- Where a drone's arm leaves the plastic body, rain and spray must not run in along the arm.
- Arm: a straight eight-sided aluminium bar, 28 mm wide and 31 mm high, with 8 mm chamfers and 3 mm corner radii.
- Opening in the wall's outer face, centred on the arm: about 34 mm wide and 32 mm high. The wall leans 1 degree from square.
- The arm does not move in the opening once it is fitted. The seal goes on over the arm's inner end before that.
- Nothing presses on the seal from outside; it must stay where it is pushed.
- Sun, water and diluted farm chemicals. No pressure, no immersion.
- Six in each craft: 18,000 a year.

This is a rain collar and not a pressure seal, so a flat ring is enough. EPDM stands weather, water and diluted chemicals, and 18,000 a year are quickly die cut from 2 mm sheet.

The hole has the arm's own shape, 0.5 mm smaller all round. That stretch is the only thing that holds the collar, so it must grip on all eight sides. The rubber also tilts by the wall's 1 degree when it is pushed home.

Outside it measures 36.8 x 37.4 mm. It covers the opening by more than 1 mm at the sides and 2.7 mm above and below. The rim is wider at the sides because the opening is wider there.

The part in FreeCAD (millimetres):

```python
"""Port seal. A rain collar, pushed against the wall; only its grip on the arm holds it there."""

import math
import FreeCAD as App
import Part
from FreeCAD import Vector

ARM_W, ARM_H, ARM_CHAMFER, ARM_CORNER = 28, 31, 8, 3
SEAL_RIM, SEAL_WIDER, SEAL_GRIP, SEAL_T = 3.2, 1.2, 0.5, 2


def octagon(grow=0, wider=0):
    """The inner arm's section, grown all round."""
    w, h, c = ARM_W / 2 + grow + wider, ARM_H / 2 + grow, ARM_CHAMFER + grow * (2 - math.sqrt(2))
    points = [(w, c - h), (w, h - c), (w - c, h), (c - w, h), (-w, h - c), (-w, c - h), (c - w, -h), (w - c, -h)]
    wire = Part.makePolygon([Vector(x, y, 0) for x, y in [*points, points[0]]])
    solid = Part.Face(wire).extrude(Vector(0, 0, SEAL_T))
    corners = [e for e in solid.Edges if e.BoundBox.ZLength > SEAL_T / 2]
    return solid.makeFillet(ARM_CORNER + grow, corners)


seal = octagon(SEAL_RIM, wider=SEAL_WIDER).cut(octagon(-SEAL_GRIP))

result = seal
Part.show(result)
```
